- Carries hot refrigerant gas from a tee to the top tube of a chiller's condenser.
- Datum: centre of the tee; x toward the right side panel, y to the rear, z up (mm).
- Tee: socket along +y, mouth at y = 12, bore 6.5.
- Condenser tube: open end at (-16, 167.5, 33.5), facing +x, bore 6.5.
- Both joints are torch-brazed and need a lap of about 8 mm. The tee is loose until then: it goes onto the pipe first, and both move in along -x with the side panel off.
- Room: side panel at x = 15; the deck's turned-down edge at x = 12, which hangs to z = 40; a flange under the deck at z = 52. A bend of the next condenser tubes ends 22 mm below the open end's axis.
- Pressure: up to 24 bar. Gas at up to 100 °C.
- Yearly need: 2,000.

Both sockets have a 6.5 mm bore, so 6.35 mm copper tube fits with the small gap that brazing wants. With a 0.75 mm wall, 24 bar gives 2.4 x 4.85 / 1.5 = 8 MPa, which is low even for copper softened by the torch.

The route is one piece with three bends, so the only joints are the two at its ends. It leaves the tee to the rear, climbs 33.5 mm in a slanting run, goes on level and turns into the condenser tube. It stays in the tee's plane until that last turn, 12 mm off the side panel.

All bends have a radius of 13 mm, about twice the tube's diameter, so one bending die makes them. The last bend leaves 11 mm straight: 8 mm for the lap and 3 mm free, so the curve doesn't enter the socket. At the tee 12 mm stays free for the torch.

CAD program (build123d, mm):

```python
"""Condenser pipe, drawn in the cabinet's place: the origin is on the floor under the middle of the front,
and the brief's datum, the tee's centre, is at (124, 167, 210). The axes point the same way."""

from math import radians, tan
from build123d import *

Y = Vector(0, 1, 0)
SIDES = (-1, 1)
LINE_D = 6.35
TUBE_WALL = 0.75
LAP = 8
LINE_BEND = 13
CAPILLARY_BEND = 10
TUBE_PITCH = 25
HAIRPINS = 8
CONDENSER_Y = 347
CONDENSER_Z = 156
TUBE_END = 108
ROW_Y = [CONDENSER_Y + s * TUBE_PITCH / 2 for s in SIDES]
TUBE_Z = [CONDENSER_Z + TUBE_PITCH * (i - (HAIRPINS - 1) / 2) for i in range(HAIRPINS)]
LANE_X = 124
DRIER_Y = 278
DRIER_L = 100
RISE_Y = DRIER_Y - DRIER_L - CAPILLARY_BEND - 1       # the tee's y
TEE_AT = Vector(LANE_X, RISE_Y, 210)
TEE_ARM = 12
CONDENSER_LINE = [TEE_AT + Y * (TEE_ARM - LAP), TEE_AT + Y * 30] + [
    (x, y, TUBE_Z[-1]) for x, y in ((LANE_X, RISE_Y + 60), (LANE_X, ROW_Y[0]), (TUBE_END - LAP, ROW_Y[0]))]


def bent_line(points, radii):
    """Straight runs with a tangent arc at each corner."""
    here = points[0]
    for a, corner, b, radius in zip(points, points[1:], points[2:], radii):
        before, after = (corner - a).normalized(), (b - corner).normalized()
        setback = radius * tan(radians(before.get_angle(after)) / 2)
        if (corner - before * setback - here).length > 1e-6:
            Line(here, corner - before * setback)
        here = corner + after * setback
        TangentArc(corner - before * setback, here, tangent=before)
    Line(here, points[-1])


def ring(plane, d, wall):
    with BuildSketch(plane) as section:
        Circle(d / 2)
        Circle(d / 2 - wall, mode=Mode.SUBTRACT)
    return section.sketch


def pipe(points, d, wall, radius):
    """Tube along straight runs, bent at the corners."""
    with BuildLine() as way:
        bent_line([Vector(p) for p in points], [radius] * len(points))
    sweep(ring(Plane(points[0], z_dir=Vector(points[1]) - Vector(points[0])), d, wall), path=way.wire())


def make_pipe(points, d, wall, radius):
    with BuildPart() as tube:
        pipe(points, d, wall, radius)
    return tube.part


points = CONDENSER_LINE

result = make_pipe(points, LINE_D, TUBE_WALL, LINE_BEND)
```
